A toy robot carries a spare wheel of about 4 g flat on its back, and this piece fastens it. The wheel doesn't turn there. Zero is the end of a 7.4 mm boss on the body, with a 5 mm hole that opens into the hollow body after 3.8 mm. The boss is split along the middle, because two body shells meet there, and the fastening shouldn't push them apart. The wheel's bore is 11 mm at its outer face, 5.8 mm out from zero, and narrows by 0.6 degrees a side toward an inner lip with a 7.5 mm hole, which rings the boss. Children fit and remove it by hand for each rebuild, 100,000 kits a year.

One piece can do both jobs: fill the wheel's bore and plug into the body. I make it a cup with a peg, in acetal, because the peg has to spring each time the toy is rebuilt.

The cup is 5.8 mm long and 11.015 mm across, tapered like the bore, so a thumb presses it home. Its floor covers the wheel's lip and traps it on the body's boss. Hollowing the cup to 8.4 mm leaves a wall of about 1.3 mm, close to the 1.4 mm floor, so it cools evenly and stays round.

The peg is 5 mm long and split by a 2 mm gap. Its two prongs swell to grip the hole, and a small bead clicks in where the hole ends. They spring in one direction only. Fitted with that direction along the joint of the shells, they hold without wedging it open. A plain round cup wouldn't show that direction, and a child could fit it a quarter turn off, where each prong stands 0.1 mm proud of the hole and pushes its shell outward. So the cup's floor has a line 0.3 mm deep across it, in the direction of the spring, to set along the joint. The hub is moulded lying down so that split and beads draw freely, and a side core hollows the cup. The same core forms the line, which is 7 mm long and so stops short of the wall.

The model, in build123d:

```python
"""Wheel hub. A cup that fills the wheel's bore, on a peg below z = 0."""

import math
from build123d import *

HOLE = 5
TIGHT = 0.08
SNUG = 0.015
LEAD_IN = 0.3
DRAFT = 1
CORE_DRAFT = 0.6
PEG_LENGTH, PEG_GRIP, PEG_SPRING = 5, 3.8, 0.06  # split, with a bead behind the grip
BEAD, BEAD_RAMP = 0.12, 0.3  # the bead's height, and the length of the slope that lets it out again
BARB = 0.3
BARB_LAND = 0.3
HEAD_ROUND = 0.4
NOSE_ANGLE = 22
WIDE_SPLIT = 2
WALL = 1.4
REAR_WHEEL_WIDTH = 7
WHEEL_HUB_D, WHEEL_HUB_BORE = 11, 8.4
WHEEL_STEP = 1.2
LINE_SIZE, LINE_DEPTH = (7, 0.8), 0.3  # shorter than the floor is wide, so that the core draws
UP = (Align.CENTER, Align.CENTER, Align.MIN)


def turned(profile):
    """A solid of revolution about Z, from (radius, z) points."""
    with BuildPart(mode=Mode.PRIVATE) as solid:
        with BuildSketch(Plane.XZ):
            Polygon(*profile, align=None)
        revolve(axis=Axis.Z)
    return solid.part


def split_peg(diameter, length, head, gap, barb=BARB, ramp=0, spring=0, root_gap=None):
    """Stands on z = 0: two prongs with barbs on +X and -X. Each barb is the peg's own circle moved out.
    spring: how far each prong swells toward its barb, to rub in the hole."""
    r, tip, root_gap = diameter / 2, length + head, root_gap or gap
    crest = length + ramp + BARB_LAND
    back = [(r - barb - spring, length / 4), (r - barb + spring, length)] if spring else [(r - 2 * barb, length - ramp / 2)] if ramp else []
    nose = r - (tip - HEAD_ROUND - crest) * math.tan(math.radians(NOSE_ANGLE))
    outline = [*back, (r, length + ramp), (r, crest), (nose, tip - HEAD_ROUND), (nose - HEAD_ROUND, tip)]
    with BuildPart(mode=Mode.PRIVATE) as prongs:
        Cylinder(r, length, align=UP)
        with GridLocations(2 * barb, 0, 2, 1):
            add(turned([(0, outline[0][1]), *outline, (0, tip)]))
        with BuildSketch(Plane.XZ):
            with BuildLine():
                bend = 0.1 + root_gap / 2
                Polyline((-root_gap / 2, bend), (-gap / 2, tip), (gap / 2, tip), (root_gap / 2, bend))
                ThreePointArc((root_gap / 2, bend), (0, 0.1), (-root_gap / 2, bend))
            make_face()
        extrude(amount=diameter, both=True, mode=Mode.SUBTRACT)
    return prongs.part


def beaded_peg():
    return split_peg(HOLE + TIGHT, PEG_GRIP, PEG_LENGTH - PEG_GRIP, WIDE_SPLIT, PEG_SPRING + BEAD, BEAD_RAMP, PEG_SPRING)


length = REAR_WHEEL_WIDTH - WHEEL_STEP
with BuildPart() as hub:
    with BuildSketch(Plane.XY.offset(length)):
        Circle((WHEEL_HUB_D + SNUG) / 2)
    extrude(amount=-length, taper=CORE_DRAFT)
    chamfer(hub.edges().group_by(Axis.Z)[0], LEAD_IN)
    with Locations(Rot(180, 0, 0)):
        add(beaded_peg())
    with BuildSketch(Plane.XY.offset(length)):
        Circle(WHEEL_HUB_BORE / 2)
    extrude(amount=WALL - length, taper=DRAFT, mode=Mode.SUBTRACT)
    with BuildSketch(Plane.XY.offset(WALL)):  # a line the way the prongs spring, to set along the joint of the shells
        Rectangle(*LINE_SIZE)
    extrude(amount=-LINE_DEPTH, mode=Mode.SUBTRACT)

result = hub.part
```
